Each free-running front wheel of an outdoor robot turns on a fixed axle at the end of a steel cross beam, a square tube of 40 × 40 × 3 mm. Measured from the wheel's mid-plane, the tube ends 53 mm inboard. Two ball bearings of 20 × 42 × 12 mm sit from 20 to 8 mm inboard and from 2 to 14 mm outboard, with a 10 mm spacer between their inner rings. The inner rings must be clamped together from the outboard end. Bumps load the wheel with up to 700 N at its mid-plane; side force is small, as the wheel slips sideways. The place is wet and gritty, and 200 are needed a year.

The axle has to stay square to the beam and clamp two bearings, so I turn it in one piece from 40 mm square bar of S355, which welds well to the tube.

A spigot 33.8 mm across and 25 mm long enters the tube's 34 mm opening and lines the axle up. A square collar of 40 × 40 mm, 8 mm thick, butts on the tube's end for the weld. From there a 26 mm shank runs to the inner bearing and forms its shoulder.

A round collar of 39 mm would not close the square tube: it would meet each wall over only about 19 mm and leave a gap of up to 4 mm at each corner, where water and grit get into the beam. The square has the tube's outline, its corners milled to a radius of 4 mm, and its edges toward the tube are bevelled by 2 mm. So the weld can run all round, and it keeps the plating baths out of the beam too.

The 20 mm seat is ground. It ends at 13.8 mm, 0.2 mm short of the outer bearing's face, so a washer under an M8 screw presses on the rings and not on the axle. The thread hole is 21.8 mm deep.

At 700 N the seat's root sees 700 × 20 / 785 = 18 MPa, and the shank at the collar 700 × 45 / 1,726 = 18 MPa. The bearing bore sets the size, not strength. Zinc plating keeps off rust. It goes on after welding, with the ground seat masked, as a coat of 8 µm would add 0.016 mm to the seat's diameter and the bearings would no longer slide on. The bare seat is greased before the bearings go on, or it would rust under their rings.

CAD program (OpenSCAD, mm):

```openscad
// Stub axle.

$fn = 96;

omni_y = 268;
beam_size = 40;
beam_wall = 3;
beam_half = 215;
beam_corner = 4;
weld_bevel = 2;
edge = 0.5;

omni_flange_z = -20;

root = beam_half - omni_y;
collar_height = 8;
spigot_r = beam_size / 2 - beam_wall - 0.1;
shank_r = 13;
journal_r = 10;
bore_r = 4;
end_z = 13.8;

// The collar has the tube's outline, so that the weld runs all round in its bevel
module collar() {
    c = beam_size / 2 - beam_corner;
    translate([0, 0, root])
        hull()
            for (x = [-c, c], y = [-c, c])
                translate([x, y, 0])
                    rotate_extrude()
                        polygon([
                            [0, 0],
                            [beam_corner - weld_bevel, 0],
                            [beam_corner, weld_bevel],
                            [beam_corner, collar_height - edge],
                            [beam_corner - edge, collar_height],
                            [0, collar_height]
                        ]);
}

// Spigot and shank meet inside the collar
module axle() {
    rotate_extrude()
        polygon([
            [0, root - 25],
            [spigot_r - edge, root - 25],
            [spigot_r, root - 25 + edge],
            [spigot_r, root + 4],
            [shank_r, root + 4],
            [shank_r, omni_flange_z - edge],
            [shank_r - edge, omni_flange_z],
            [journal_r, omni_flange_z],
            [journal_r, end_z - edge],
            [journal_r - edge, end_z],
            [bore_r + edge, end_z],
            [bore_r, end_z - edge],
            [bore_r, -8],
            [0, -8]
        ]);
}

union() {
    collar();
    axle();
}
```
